The hollow shaft of a gimbal's tilt motor turns a 0.6 kg camera, with 0.16 N m continuous and 0.4 N m peak torque, and passes a 1.6 mm and a 1.1 mm lead through its middle; 3,000 are needed a year, running in a closed housing. From the output end: two bearings of 15 x 24 x 5 mm sit at 4.5 to 9.5 and 12.5 to 17.5 mm, their inner rings 17.9 mm outside; the motor's magnet ring, bore 17 mm, is bonded on from 21 to 35 mm, and an encoder ring, bore 11 mm, 16 mm outside and 2 mm thick, lies against the shaft's own face at 35 mm. The camera's holder centres on the 15 mm end with a recess 1 mm deep, whose mouth has a 0.5 mm lead-in chamfer, and is screwed to it.

Everything on this shaft must run true to one axis, so it is turned from bar. The bearing seat is 15.01 mm, a light press, and runs straight to the output end, so the same diameter centres the camera's holder. The recess is straight only over its inner 0.5 mm, so I keep the chamfer on the shaft's end to 0.2 mm, which leaves 0.3 mm of that to bear; a 0.4 mm chamfer would leave just 0.1 mm. A 17.5 mm collar stops the second bearing and touches only its inner ring. Behind it a 19.4 mm shoulder sets the magnet ring's position. That ring sits on 16.96 mm and the encoder ring on a 10.96 mm spigot, both with a little play for the bond.

A 5 mm bore passes the two leads. Three M2.5 threads on a 10 mm circle fit between bore and outside, with 1.25 mm of wall on either side. At peak torque they share 0.4 N m / 5 mm = 80 N. I choose 7075-T6 because those thin walls carry threads.

CAD program (CadQuery, mm):

```python
"""Tilt shaft. The output end lies at z = -13, and the shaft runs up from there: add 13 to z for the distance from that end."""

import math
import cadquery as cq

stack, coil, rotor, shaft = 12, 3.5, 17, 15
width, inner, seats = 5, 17.9, (-8.5, -0.5)
bore, screw, end_pcd, end = 5, 2.5, 10, -13
COIL_Z = 5.5
ENCODER_Z = 22
ENCODER_T = 2
PRESS = 0.01
BOND = 0.02


def polar(r, angle, at=(0, 0)):
    return at[0] + r * math.cos(math.radians(angle)), at[1] + r * math.sin(math.radians(angle))


def circle_of(pcd, count, start=0):
    return [polar(pcd / 2, start + 360 * k / count) for k in range(count)]


def lathed(profile):
    """The solid that corners (radius, height) sweep about the Z axis."""
    return cq.Workplane("XZ").polyline(profile).close().revolve(360, (0, 0), (0, 1))


# The magnets overhang the stack equally at both ends.
low, high = 2 * (COIL_Z + coil) + stack - ENCODER_Z, ENCODER_Z
ring_bore = rotor - 6

# A spigot on the other end centres the encoder's ring.
r, hub, collar = (shaft + PRESS) / 2, rotor / 2 - 0.02, inner / 2 - 0.2
ring, spigot, top = seats[-1] + width, (ring_bore - 2 * BOND) / 2, high + ENCODER_T - 0.2
shoulder = [(collar, ring + 1), (hub + 1.2, ring + 2), (hub + 1.2, low)]
# the output end's chamfer is small, because the holder's recess is straight only over its inner 0.5
outside = [
    (r - 0.2, end), (r, end + 0.2), (r, ring), (collar, ring),
    *shoulder,
    (hub, low), (hub, high - 0.4), (hub - 0.4, high),
    (spigot, high), (spigot, top - 0.3), (spigot - 0.3, top),
]
inside = [(bore / 2, end), (bore / 2, top)]

result = lathed([*outside, *inside[::-1]])

# Drilled holes that end in the drill's point; the thread is drawn at its major diameter.
d, depth, thread_depth = screw - 0.45, 9, 7
hole = lathed([
    (0, end), (screw / 2, end), (screw / 2, end + thread_depth),
    (d / 2, end + thread_depth), (d / 2, end + depth), (0, end + depth + 0.3 * d),
])
for x, y in circle_of(end_pcd, 3, -90):
    result = result.cut(hole.translate((x, y, 0)))
```
